- Sealed housing at the foot of an industrial arm. One holds the motor supply's inlet, the other a circuit board and the data inlet; the same piece must serve both, on opposite walls.
- 1,200 a year.
- Datum: mounting wall z = 0, centre of the box.
- Wall: M6 threads at x = −48 and 22, y = ±32; flat up to x = 44, where it bends away from the box; 50 mm cable port at x = −30, y = 0.
- Inlet on the +x side: flange 140 × 44 mm centred at z = 46, body 104 × 30 mm, M4 screws 130 × 32 mm apart.
- Board 96 × 120 mm, held on M3 standoffs 86 × 108 mm apart.
- An earth terminal needs an M5 thread inside.
- A flat lid with a 1 mm gasket closes the side away from the wall.
- Plugs are pushed and pulled by hand. Grinding dust and splashing water, IP64.

The wall pattern and the inlet are symmetrical about y = 0, so one casting fits both sides of the arm if every hole for both uses is in it. I sand-cast it in A356 and mill the faces that seal.

The box is 138 × 162 mm and 84 mm deep, which leaves a 123 × 147 mm mouth for the board. The outside tapers 1° to leave the mould, so the walls grow from 6 mm at the floor to 7.5 mm at the lid, where the gasket needs width. The floor is 8 mm, enough for the M3 and M5 threads.

Those threads run right through the floor, and left open they would miss IP64: four M3 holes stay empty in the motor box and the M5 in the other, and the two M3 at x = 43 lie where the wall bends away, open to dust and splashes. So I close each empty thread with a set screw, M3 × 6 or M5 × 6, in thread sealant. The standoffs, the earth screw and the four M6 screws, whose threads run right through the wall, get sealant on their threads too, and the floor gets a bead of silicone against the wall round each M6 hole.

Corner bosses take four M5 lid screws, 14 mm deep. On the +x side a pad stands 1 to 2 mm proud, so the inlet's face can be milled flat without touching the tapered wall round it. Its window is 108 × 34 mm.

The pad runs up to the lid's face at z = 84, where it stands 1 mm past the lid's edge. If it ended at z = 70, just above the inlet's flange, its upper edge would tear the sand as the pattern is drawn: it would stand 1.2 mm outside the wall above it, plus the milling allowance. The wall is 8.5 mm thick at the pad, so the 10 mm threads for the inlet's M4 screws break into the box at the edge of the corner bosses, by up to 1 mm. Those four screws go in with thread sealant as well.

The model, in FreeCAD:

```python
"""Side box."""

import math
import FreeCAD as App
import Part
from FreeCAD import Vector

PITCH = {3: 0.5, 4: 0.7, 5: 0.8, 6: 1, 8: 1.25, 10: 1.5, 12: 1.75, 14: 1.5, 16: 2, 30: 1.5, 32: 1.5}
TAP_DRILL = {3: 2.5, 4: 3.3, 5: 4.2, 6: 5, 8: 6.8, 10: 8.5, 12: 10.2, 14: 12.5, 16: 14, 32: 30.5}
CLEAR = {4: 4.5, 5: 5.5, 6: 6.6, 8: 9, 10: 11, 12: 13.5, 16: 17.5}
SIDE_W = 138
SIDE_H = 162
SIDE_D = 84
SIDE_WALL = 6
SIDE_FLOOR = 8
SIDE_PORT, SIDE_PORT_X, SIDE_SCREWS = 50, -30, [(x, y) for x in (-48, 22) for y in (-32, 32)]
LID_SCREWS = [(x * (SIDE_W / 2 - 10), y * (SIDE_H / 2 - 10)) for x in (-1, 1) for y in (-1, 1)]
INLET_Z, INLET_HOLES, INLET_WINDOW = 46, (130, 32), (108, 34)  # cut-out for a size 24B industrial connector
BOARD_HOLES = (86, 108)
EARTH_AT = (0, -55)
X = Vector(1, 0, 0)
Z = Vector(0, 0, 1)


def oblong(x0, x1, y0, y1, z, radius):
    """A rectangular wire at height z, with its corners rounded."""
    centres = [(x1 - radius, y1 - radius), (x0 + radius, y1 - radius), (x0 + radius, y0 + radius), (x1 - radius, y0 + radius)]
    arcs = [Part.makeCircle(radius, Vector(x, y, z), Z, 90 * i, 90 * (i + 1)) for i, (x, y) in enumerate(centres)]
    edges = []
    for i, arc in enumerate(arcs):
        following = arcs[(i + 1) % 4]
        edges += [arc, Part.makeLine(arc.valueAt(arc.LastParameter), following.valueAt(following.FirstParameter))]
    return Part.Wire(edges)


def block(x0, x1, y0, y1, z0, z1):
    return Part.makeBox(x1 - x0, y1 - y0, z1 - z0, Vector(x0, y0, z0))


def holes(kind, places, along, d, depth):
    """kind: drill, tap (blind) or tap through."""
    tools = []
    for place in places:
        at = Vector(*place)
        tool = Part.makeCylinder(d / 2, depth + 1, at - along, along)
        if kind == "tap":
            tool = tool.fuse(Part.makeCylinder(TAP_DRILL[d] / 2, depth + 3 * PITCH[d], at, along))
        tools.append(tool)
    return tools


def side_box_skin():
    inset = SIDE_D * math.tan(math.radians(1))
    w, h = SIDE_W / 2, SIDE_H / 2
    bottom = oblong(-w + inset, w - inset, -h + inset, h - inset, 0, 7 - inset)
    top = oblong(-w, w, -h, h, SIDE_D, 7)
    skin = Part.makeLoft([bottom, top], True, True)
    pad = block(w - 4, w + 1, -INLET_HOLES[0] / 2 - 7, INLET_HOLES[0] / 2 + 7, INLET_Z - 24, SIDE_D)  # up to the lid's face, so the pattern can be drawn
    return skin.fuse(pad).removeSplitter()


MOUTH_W, MOUTH_H, LID_BOSS, LID_BOSS_R = SIDE_W - 2 * SIDE_WALL - 3, SIDE_H - 2 * SIDE_WALL - 3, 7, 8


def side_box_mouth():
    height = SIDE_D + 10
    mouth = block(-MOUTH_W / 2, MOUTH_W / 2, -MOUTH_H / 2, MOUTH_H / 2, SIDE_FLOOR, SIDE_FLOOR + height)
    bosses = []
    for x, y in LID_SCREWS:
        x += math.copysign(10 - LID_BOSS, x)
        y += math.copysign(10 - LID_BOSS, y)
        outline = oblong(x - 10, x + 10, y - 10, y + 10, SIDE_FLOOR - 1, LID_BOSS_R)
        bosses.append(Part.Face(outline).extrude(Z * (height + 2)))
    return mouth.cut(bosses)


def side_box_room():
    w = SIDE_W / 2 - SIDE_WALL
    outline = oblong(-INLET_WINDOW[0] / 2, INLET_WINDOW[0] / 2, INLET_Z - INLET_WINDOW[1] / 2, INLET_Z + INLET_WINDOW[1] / 2, w - 5, 4)
    window = Part.Face(outline).extrude(Z * 25)
    # Stand the window up in the YZ plane: x to y, y to z, z to x
    turn = App.Placement(Vector(0, 0, 0), App.Rotation(Vector(1, 1, 1), 120))
    return side_box_mouth().fuse(window.transformed(turn.toMatrix())).removeSplitter()


BOARD_SCREWS = [(x * BOARD_HOLES[0] / 2, y * BOARD_HOLES[1] / 2) for x in (-1, 1) for y in (-1, 1)]
INLET_SCREWS = [(y * INLET_HOLES[0] / 2, z * INLET_HOLES[1] / 2) for y in (-1, 1) for z in (-1, 1)]
# Threads that open into the box get sealant, and the empty ones a set screw
SIDE_BOX_HOLES = [
    *holes("tap", [(x, y, SIDE_D) for x, y in LID_SCREWS], -Z, 5, 14),
    *holes("drill", [(x, y, 0) for x, y in SIDE_SCREWS], Z, CLEAR[6], SIDE_FLOOR + 2),
    *holes("drill", [(SIDE_PORT_X, 0, 0)], Z, SIDE_PORT, SIDE_FLOOR + 2),
    *holes("tap through", [(x, y, 0) for x, y in BOARD_SCREWS], Z, 3, SIDE_FLOOR + 1),
    *holes("tap through", [(*EARTH_AT, 0)], Z, 5, SIDE_FLOOR + 1),
    *holes("tap", [(SIDE_W / 2 + 1, y, INLET_Z + z) for y, z in INLET_SCREWS], -X, 4, 10),
]

part = side_box_skin().cut(side_box_room())
part = part.cut(SIDE_BOX_HOLES)

result = part.removeSplitter()
Part.show(result)
```
